- End cover of a robot's last joint; carries five teaching keys.
- Datum: joint axis, z = 0 on three M3 standoffs at radius 37, 90°, 210° and 330°.
- Housing: Ø91 outside, Ø83 inside. Its slanted rim lies 0.5 mm under a plane that crosses the axis at z = -30 and rises 22° toward +x. Foam between the rims is squeezed to 1 mm.
- Screws: M3x8 cap screws on Ø5.5 sealing washers.
- Below: the drive board, Ø77, from z = -14 to -12.4; on it plugs up to z = -7.2, and one M3 stud up to z = -4.4 at radius 27.5, 330°.
- Key board: Ø57 x 1.6, with a 2.9 mm socket underneath. Three 2.2 mm tapping screws at radius 25, 45°, 165° and 285°. The keypad fills 5.5 mm between board and cover.
- Keys: Ø9, one central, four at radius 13.5, from 0°.
- Trim, 1 mm thick, Ø66.5, glued in flush.
- Palms, knocks, splashes. 500 a year.

The stack under the keys sets the height. Plugs end at -7.2; socket, board and keypad add 2.9 + 1.6 + 5.5 mm, so the cover's underside must be above 2.8. It is at 3.5. With a 2.5 mm wall and the 1 mm trim recess, the top comes to 7 mm.

Screw wells, board bosses, key holes and centring ribs all belong to one thin shell, which is why it is moulded, in ABS. The mould parts along the slanted rim, and the skin has 1° of draft. Inside corners are rounded 2 mm.

The three wells stand on the standoffs, so the screws don't bend the cover. Their Ø6.4 bores sink the heads. Beside the trim's recess they would leave a sliver of only 0.35 mm, too thin to mould soundly. A notch 5 mm across, as deep as the recess, therefore opens each well toward the trim, whose edge closes the well's side there. At the notch's ends the wall begins at 1.2 mm. Three ribs reach past the rim with 0.5 mm of play in the housing and keep the rims in line while the foam is squeezed. They begin at radius 39.4. Draft brings the inner edge of the rib at 150° to radius 39.05 beside the drive board, whose edge is at 38.5, which leaves 0.55 mm. Begun at 39, it would leave 0.15 mm, less than the 0.2 mm by which the cover can shift on its screws, and the rib could press on the board. The key holes are at least 9.4 mm, 0.2 mm round each key.

The part in build123d (millimetres):

```python
"""Key cover, drawn from the joint's front face: the brief's z = 0 is z = 120 here."""

import math
from build123d import *

JOINT_SIZES = dict(
    # large (J1, J2), medium (J3), small (J4 to J6)
    name=("Large", "Medium", "Small"),
    barrel=(152, 116, 91),  # outside of the housing
    wall=(5, 4.5, 4),
    port=(150, 114, 89),  # outside of the side port
    port_z=(78, 61, 55),  # front face to the port's axis
    port_x=(84, 64, 53),  # joint axis to the port's shoulder
    blend=(12, 9, 8),  # between barrel and port
    length=(171, 131, 120),  # front face to the top of the cap
    seam_z=(137, 100, 90),  # where the cover's seam crosses the axis
    seam_angle=(18, 20, 22),
    cap_flat=(140, 106, 82),
    cap_ring=((111, 120), (79, 89), (61, 66.5)),  # inside, outside
    cover_r=(66, 48.5, 37),  # circle of the three cover screws
    socket=(139, 103, 79),  # bore that takes the next link's spigot
    throat=(126, 90, 70),
    rim=(121, 85, 64),  # inside of a spigot
    dowel=((3, 8, 66.3), (3, 8, 48.3), (2.5, 6, 37.2)),  # diameter, length, radius
    # screws: count, thread, length, bolt circle
    joint_screws=((28, 3, 10), (20, 3, 10), (12, 3, 10)),  # radial, under the band
    mount_screws=((12, 5, 30, 132), (12, 4, 25, 100), (8, 3, 20, 74)),
    flange_screws=((16, 6, 20, 72), (12, 5, 16, 54), (12, 4, 12, 38)),
    cup_screws=((8, 5, 16, 40), (10, 5, 12, 30), (6, 3, 10, 22)),
    cam_screws=((4, 4, 12, 39), (4, 3, 10, 31.5), (4, 2.5, 8, 23.5)),
    brake_screws=((3, 4, 25, 83), (3, 3, 20, 59), (3, 2.5, 20, 48)),
    flange_t=(10, 8, 5),  # web of the output flange
    flange_floor=(6, 5, 5),  # the same inside its bolt circle
    main_bearing=((142, 22), (108, 17), (80, 14)),  # crossed roller: outside, width
    rollers=((103, 8), (78, 5), (56, 4)),  # their circle and diameter
    bearing_flange=(8, 6, 5),
    carrier_flange=(6, 5, 4),
    ledge_t=(11, 10, 8),
    gear=(32, 25, 17),  # strain wave frame size
    spline=((100, 14), (76, 10), (54, 6.5)),  # toothed rim of the rigid ring: outside, width
    spline_flange=(4, 3, 3),
    cup_z=(13, 9, 8),  # floor of the cup, sunk in the bearing's inner ring
    cup_length=(38, 32, 28),
    cup_boss=((52, 7), (40, 5), (29, 4)),  # diameter, height
    cam_web=(5, 4, 3),
    carrier=(122, 92, 66.5),  # outside of the stator carrier
    carrier_mouth=(112, 85, 60),
    web_t=(12, 9, 13),
    stator=((115, 87, 25, 38), (85, 63, 18, 29), (60, 43, 10, 19)),  # outside, bore, stack, over windings
    stator_rim=(2.8, 2.2, 1.8),
    poles=((24, 28), (18, 20), (18, 20)),  # slots, magnets
    magnet_bore=(72, 51, 33),
    rotor_bearing=((50, 65, 7), (40, 52, 7), (30, 42, 7)),  # 6810, 6808 and 6806
    rotor_seal=((50, 62, 5), (40, 50, 4), (30, 40, 4)),
    spring=((0.8, 0.5), (0.6, 0.45), (0.4, 0.4)),  # wave spring: thickness, squeeze
    preload=(310, 175, 95),  # N that it then gives; the gear thrusts its cam back with 220, 130 and 65 at peak torque
    shaft_bearing=((25, 32, 4), (20, 27, 4), (15, 21, 4)),
    inner_seal=((25, 31, 4), (20, 26, 4), (15, 20, 4)),  # between rotor hub and hollow shaft
    hub_bore=(28, 22.5, 17),
    cable_bore=(21, 16, 12),
    shaft_tip=(23, 18, 13.6),  # seat of the output's encoder ring, which the inner seal's lip passes freely
    shield_t=(8, 7, 7),
    shield_boss=((70, 70, 2), (57, 57, 2), (44, 47, 1.5)),  # inside the windings: diameters at its end and root, height
    brake=((92, 17), (66, 12), (48, 12)),  # outside, length
    brake_seat=((48, 45), (38, 35), (29, 27)),  # diameter, across its two flats
    encoder=((44, 56), (34, 45), (26, 35)),  # seat on the hub, outside of the rotor's ring
    post=((54, 27), (39, 22), (27.5, 22)),  # radius and length of the board's standoffs
    pillar=(50, 30, 30),  # length of the cover's standoffs
    lead=((51, 2.6, 10), (37.5, 2.2, 8), (27.3, 1.5, 6)),  # the motor's three wires: radius, diameter, their notch
    motor_socket=((-5, -42), (-5, -34.5), (-3, -26)),  # x and y of its closed end
    heat_block=((18, 26), (16, 21), (15, 14)),  # length, depth
    board_r=(60, 50, 38.5),
    centre_plug=("XT60", "XT30", "XT30"),  # motor rail, by the hollow shaft
    port_plug=("XT60", "XT60", "XT30"),  # motor rail, by the side port
    motor_plug=("MR60", "MR60", "MR30"),
    # N m at the joint: rated is the motor's through the gear at 70%, peak is the drive board's current limit
    torque=((280, 350), (125, 160), (35, 55)),
    gear_torque=((281, 433), (140, 204), (51, 70)),  # what the gear bears: on average, and as a repeated peak
    speed=(120, 180, 180),  # degrees a second
    motor=((4, 22, 2000), (1.8, 15, 3000), (0.5, 5.5, 4000)),  # rated N m, A and rpm
    peak_amps=(28, 19.5, 9),
    brake_torque=(4, 2, 0.6),  # N m at the rotor
    # grams of the bought units, shared out among their pieces
    gear_grams=((625, 178, 267), (275, 84, 126), (155, 30, 45)),  # rigid ring, cup, cam
    motor_grams=((549, 370, 367), (227, 170, 156), (68, 70, 54)),  # stack, windings, magnet ring
    main_grams=((680, 1010), (290, 385), (140, 172)),  # outer ring, inner ring with its rollers
    bearing_grams=((24, 27), (15, 17), (12, 13)),
    brake_grams=((275, 150, 75, 25), (102, 45, 35, 10), (60, 9, 18, 4)),  # body, coil, armature, disc
)
BAND = 10  # width of a black band
LIP_W = 1
LIP_PRESS = 0.6
NECK_STEP = 2  # depth of the neck under the band
SET_FIT = 0.12  # play of a large spigot, which is centred as its screws are tightened
SLIDE_EDGE = 0.2
SEAL_LEAD_IN = 2.5
COVER_WALL, COVER_DRAFT, COVER_BEVEL = 2.5, 1, 6
INSIDE_ROUND = 2  # where two walls of a cover or of the collar meet
CAP_T = 1  # cap disc and black ring
SEAM_GAP = 1
WELL_BORE, WELL_DRAFT = 6.4, 0.6  # round a cover screw's head; DIN 974 has 6.5
WELL_WALL = 1.2
WELL_FLOOR = 2
COVER_ANGLES = (90, 210, 330)
RIB_ANGLES = (30, 150, 270)
SPRING_TRAVEL = 0.1
SPRING_STACK = 1.5
FRICTION_SHIM = 0.15
PLATE_T = 3
ROTOR_RING_H = 9
RING_SEAT = 4
RING_LIP = 1
RING_GAP = 0.5
HEAD_H = 4
BOARD_T = 1.6
LINER_WALL = 0.4
KEY_RISE = 7  # the last cover is taller, for the teaching keys
KEY_PILLAR = 40  # its standoffs
KEY_D = 9
KEY_R = 13.5
KEY_ROOM = 5.5
KEY_SCREW_R = 25
KEY_SCREW_ANGLES = (45, 165, 285)
THREADS = {2.5: (0.45, 2.9, 4.5), 3: (0.5, 3.4, 5.5), 4: (0.7, 4.5, 7), 5: (0.8, 5.5, 8.5), 6: (1, 6.6, 10), 8: (1.25, 9, 13)}
UP, DOWN = (Align.CENTER, Align.CENTER, Align.MIN), (Align.CENTER, Align.CENTER, Align.MAX)


class JointSize:
    """One column of JOINT_SIZES, and the stations along the axis that follow from it."""

    def __init__(self, column):
        for key, row in JOINT_SIZES.items():
            setattr(self, key, row[column])
        self.inside = self.barrel - 2 * self.wall
        self.neck = self.port - 2 * NECK_STEP
        self.slide_seat = self.neck + 2 * (LIP_W + LIP_PRESS + SLIDE_EDGE)
        self.main_d, self.main_w = self.main_bearing
        self.main_seat = self.main_d + SET_FIT
        self.floor_z = self.cup_z - FRICTION_SHIM
        self.carrier_z = self.main_w + self.spline_flange
        self.ledge_z = self.carrier_z + self.carrier_flange
        self.ledge_d = self.carrier + 1
        self.pitch_d = self.gear * 2.54
        self.web_z = self.cup_z + self.cup_length
        self.spline_z = self.web_z - self.spline[1]
        self.nose_z = self.web_z - 1.8
        self.seal_z = self.web_z + 1
        self.front_bearing_z = self.seal_z + self.rotor_seal[2] + 1
        self.winding_z = self.web_z + self.web_t + 1
        self.stack_z = self.winding_z + (self.stator[3] - self.stator[2]) / 2
        self.magnet_z, self.magnet_end = self.stack_z - 2, self.stack_z + self.stator[2] + 2
        self.shield_z = self.winding_z + self.stator[3] + 1
        self.shield_d = self.stator[0] + 1
        self.plate_z = self.shield_z + self.shield_t
        self.rear_bearing_z = self.plate_z - SPRING_STACK - self.rotor_bearing[2]
        self.spring_h = self.spring[0] + SPRING_TRAVEL
        self.bearing_shim = round(SPRING_STACK - self.spring_h, 2)
        self.brake_z = self.plate_z + PLATE_T
        self.head_z = self.brake_z + self.post[1]
        self.ring_top = self.head_z - RING_GAP
        self.ring_z = self.ring_top - ROTOR_RING_H
        self.hub_end = self.ring_z + RING_SEAT
        self.shaft_bearing_z = self.hub_end - SEAL_LEAD_IN - self.shaft_bearing[2]
        self.inner_seal_z = self.shaft_bearing_z - 0.5 - self.inner_seal[2]
        self.shaft_end = self.ring_top - RING_LIP - LINER_WALL
        self.shaft_nose = self.flange_floor - 0.5  # it centres the output flange
        self.head_r = self.encoder[1] / 2 + 1
        self.riser_r = self.carrier / 2 + 3
        self.board_z = self.head_z + HEAD_H
        self.board_top = self.board_z + BOARD_T
        self.seam = Plane((0, 0, self.seam_z), x_dir=at_angle(1, self.seam_angle, 0, "xz"), z_dir=at_angle(1, 90 + self.seam_angle, 0, "xz"))
        self.side_port = Pos(self.port_x + BAND, 0, self.port_z) * Rot(0, 90, 0)


def at_angle(radius, angle, third=0.0, plane="xy"):
    u, v = radius * math.cos(math.radians(angle)), radius * math.sin(math.radians(angle))
    return Vector(u, v, third) if plane == "xy" else Vector(u, third, v)


LARGE, MEDIUM, SMALL = SIZES = [JointSize(column) for column in range(3)]


def bevelled(corners):
    """(diameter, z) or (diameter, z, chamfer) corners as (radius, z) points."""
    points = []
    for k, (d, z, *cut) in enumerate(corners):
        here, cut = Vector(d / 2, z), sum(cut)
        near = [Vector(c[0] / 2, c[1]) for c in (corners[k - 1], corners[(k + 1) % len(corners)])]
        for p in [here + (n - here).normalized() * cut for n in near] if cut else [here]:
            if not points or math.dist(points[-1], (p.X, p.Y)) > 1e-6:
                points.append((p.X, p.Y))
    return points


def section(corners, rounds=()):
    """Half section of a round piece, to be revolved about z. rounds: (corner, radius) for each corner that is rounded."""
    with BuildSketch(Plane.XZ) as half:
        with BuildLine():
            Polyline(*bevelled(corners), close=True)
        make_face()
        for (d, z), radius in rounds:
            fillet(half.vertices().sort_by_distance((d / 2, z))[0], radius)
    return half.sketch


def spaced(count, start=0.0):
    return [start + 360 * k / count for k in range(count)]


def around(radius, angles, z=0.0):
    return [Pos(at_angle(radius, a, z)) for a in angles]


def drill(places, diameter, depth):
    with Locations(*places):
        Cylinder(diameter / 2, depth, align=DOWN, mode=Mode.SUBTRACT)


def cover_corners(j, rise=0):
    """Outside and inside of a cover, before its rim is cut on the slant."""
    top, low = j.length + rise, j.seam_z - j.barrel / 2
    outside = lambda z: j.barrel - 2 * (z - j.seam_z) * math.tan(math.radians(COVER_DRAFT))
    inner_top, knee = top - CAP_T - COVER_WALL, top - COVER_BEVEL
    skin = [(0, low), (outside(low), low), (outside(knee), knee), (j.cap_flat, top), (j.cap_ring[1] + 0.3, top),
            (j.cap_ring[1] + 0.2, top - CAP_T), (0, top - CAP_T)]
    room = [(0, low), (outside(low) - 2 * COVER_WALL, low), (outside(knee) - 2 * COVER_WALL, knee - 1),
            (j.cap_flat - 1.5, inner_top), (0, inner_top)]
    return skin, room


def pillar_top(j, keys):
    return j.brake_z + (KEY_PILLAR if keys else j.pillar)


def key_places(z):
    return [Pos(0, 0, z), *around(KEY_R, spaced(4), z)]


def cover_rib(j, angle, outer, top, low):
    """A drafted blade that hangs from the cover's top, out to the radius outer."""
    inner, lean = j.inside / 2 - 2.1, (top - low) * math.tan(math.radians(0.55))  # clear of the drive board, draft included
    with BuildPart() as rib:
        for z, more in ((low, 0), (top, lean)):
            with BuildSketch(Plane.XY.offset(z).rotated((0, 0, angle))):
                with Locations(((inner + outer) / 2, 0)):
                    Rectangle(outer - inner + 2 * more, 1.2 + 2 * more)
        loft()
    return rib.part


j = SMALL
keys = True

top = j.length + KEY_RISE * keys
skin, room = cover_corners(j, KEY_RISE * keys)
inner_top, foot = room[-1][1], pillar_top(j, keys)
seat, bore, outside = foot + WELL_FLOOR, WELL_BORE / 2, WELL_BORE / 2 + WELL_WALL
lean = math.tan(math.radians(WELL_DRAFT))
rim_z = lambda angle: j.seam_z + at_angle(j.inside / 2, angle).X * math.tan(math.radians(j.seam_angle))
with BuildPart() as hollow:
    revolve(section(room, [(corner, INSIDE_ROUND) for corner in room[2:4]]))
    for angle in RIB_ANGLES:
        add(cover_rib(j, angle, j.barrel / 2, top, rim_z(angle) - 4), mode=Mode.SUBTRACT)
with BuildPart() as cover:
    revolve(section(skin))
    fillet([e for e in cover.edges().filter_by(GeomType.CIRCLE) if abs(e.arc_center.Z - top + COVER_BEVEL) < 0.1], 4)
    fillet([e for e in cover.edges().filter_by(GeomType.CIRCLE) if abs(e.radius - j.cap_flat / 2) < 0.01], 1.5)
    add(hollow.part, mode=Mode.SUBTRACT)
    split(bisect_by=j.seam.offset(SEAM_GAP / 2))
    for angle in RIB_ANGLES:  # the ribs go on below the rim and centre it in the housing
        add(cover_rib(j, angle, j.inside / 2 - 0.5, rim_z(angle) + 3, rim_z(angle) - 4))
    with Locations(*around(j.cover_r, COVER_ANGLES, foot)):  # screw wells, which sit on the standoffs
        Cone(outside, outside + 2 * lean * (inner_top - foot), inner_top + 0.5 - foot, align=UP)
    with Locations(*around(j.cover_r, COVER_ANGLES, seat)):
        Cone(bore, bore + lean * (top - seat), top - seat, align=UP, mode=Mode.SUBTRACT)
    drill(around(j.cover_r, COVER_ANGLES, seat), THREADS[3][1], 3)
    with Locations(*[Rot(0, 0, a) * Pos(j.cap_ring[1] / 2, 0, top - CAP_T) for a in COVER_ANGLES]):  # no sliver between well and trim
        Cone(2.5, 2.5 + lean * CAP_T, CAP_T, align=UP, mode=Mode.SUBTRACT)
    if keys:
        with Locations(*key_places(inner_top - 0.1)):
            Cone(KEY_D / 2 + 0.2, KEY_D / 2 + 0.3, COVER_WALL + 0.2, align=UP, mode=Mode.SUBTRACT)
        with Locations(*around(KEY_SCREW_R, KEY_SCREW_ANGLES, inner_top - KEY_ROOM)):  # bosses for the key board
            Cone(2.3, 2.45, KEY_ROOM + 0.1, align=UP)
            Cone(0.9, 0.84, KEY_ROOM + 0.3, align=UP, mode=Mode.SUBTRACT)

result = cover.part
```
